The eye of a tie rod hangs on a 16 mm pin between two steel plates, and it must stay in the middle. Design what fills the room on each side of it.

The plates' inner faces are 50 mm apart. The eye has a spherical joint: its inner ring is 21 mm wide and 26 mm across the faces, and the outer ring must stay free to tilt. The pin is a ground shoulder screw that runs through plates and eye. It carries the rod's pull of 5.7 kN; your piece sees only slight side forces. It is fitted by hand, with the eye already between the plates. Indoor air. Number needed: 120 a year, two for each crane.

Each side has (50 − 21) / 2 = 14.5 mm of room. A plain ring 14 mm long slips in by hand and leaves the eye 0.5 mm of play on each side.

The pull stays in the pin, so the ring only has to keep its length. Sawn S235 tube, zinc-plated, does that with one cut at each end.

The tube is 22 mm outside with a 2.5 mm wall. Its 17 mm bore passes over the 16 mm pin with 1 mm to spare, so it needs no machining. The 22 mm outside is smaller than the inner ring's 26 mm face. The spacer therefore presses on that ring alone, and the outer ring can tilt as the rod finds its line.

CAD program (build123d, mm):

```python
"""Rod spacer."""

from build123d import *

ROD_SPACER_D, ROD_SPACER_WALL, ROD_SPACER_L = 22, 2.5, 14


def outline(points, plane=Plane.XY, rounds=0):
    """A sketch through corner points."""
    with BuildSketch(plane) as sketch:
        with BuildLine():
            Polyline(*points, close=True)
        make_face()
        if rounds:
            fillet(sketch.vertices(), rounds)
    return sketch.sketch


def spin(points, axis="z", mode=Mode.ADD):
    """Revolves an outline of (radius, place along the axis)."""
    if axis == "z":
        revolve(outline(points, Plane.XZ), Axis.Z, mode=mode)
    else:
        revolve(outline([(x, r) for r, x in points]), Axis.X, mode=mode)


bore = ROD_SPACER_D - 2 * ROD_SPACER_WALL
outside = ROD_SPACER_D
high = ROD_SPACER_L
z = 0

with BuildPart() as part:
    spin([(bore / 2, z), (outside / 2, z), (outside / 2, z + high), (bore / 2, z + high)])

result = part.part
```
